The two sides of a roller conveyor are held apart by cross rods, each made in two halves so that the width can be set when the rollers are in. You are designing the middle piece that joins the halves.

- The sides stand 670 mm apart, inside to inside.
- Each half rod is 16 mm thick and 300 mm long, screwed against a side at one end. Its other end has 50 mm of M16 thread, 2 mm pitch. Nominally, then, the rods' ends stand 70 mm apart.
- Each half must be adjustable by up to 10 mm inward.
- The joint must stay straight under a sideways push of 500 N from a carton, and be held with an ordinary spanner while a rod is turned.
- Two per conveyor, 400 a year.

A square bar with a thread in each end is the least that does the job. It is sawn from 36 mm S235, so a 36 mm spanner holds it anywhere and no flats need milling.

The length is 130 mm. With the rods' ends 70 mm apart, each enters by 30 mm, nearly twice its diameter, which keeps the two halves in line. The threads are 40 mm deep, and that leaves the 10 mm of adjustment. Drilling runs on 6 mm for the tap, and 38 mm of solid bar remains between the two holes.

Both threads are right-handed. Turning the coupler would therefore only shift it along; the width is set by turning each rod, in steps of 2 mm a turn. A left-hand thread would need a second kind of rod for an adjustment made once.

CAD program (CadQuery, mm):

```python
"""Coupler."""

import cadquery as cq

TIE_ROD_D = 16
COUPLER = (36, 130)
PITCH = {3: 0.5, 4: 0.7, 5: 0.8, 6: 1, 8: 1.25, 10: 1.5, 12: 1.75, 16: 2, 20: 2.5}

THREAD_DEPTH = 40
CORE_D = TIE_ROD_D - PITCH[TIE_ROD_D]
DRILL_DEPTH = THREAD_DEPTH + 3 * PITCH[TIE_ROD_D]


def make_coupler():
    coupler = cq.Workplane("XY").box(COUPLER[0], COUPLER[0], COUPLER[1])
    for end in ("<Z", ">Z"):
        coupler = (
            coupler.faces(end)
            .workplane()
            .hole(CORE_D, DRILL_DEPTH)
            .faces(end)
            .workplane()
            .hole(TIE_ROD_D, THREAD_DEPTH)
        )
    return coupler


result = make_coupler()
```
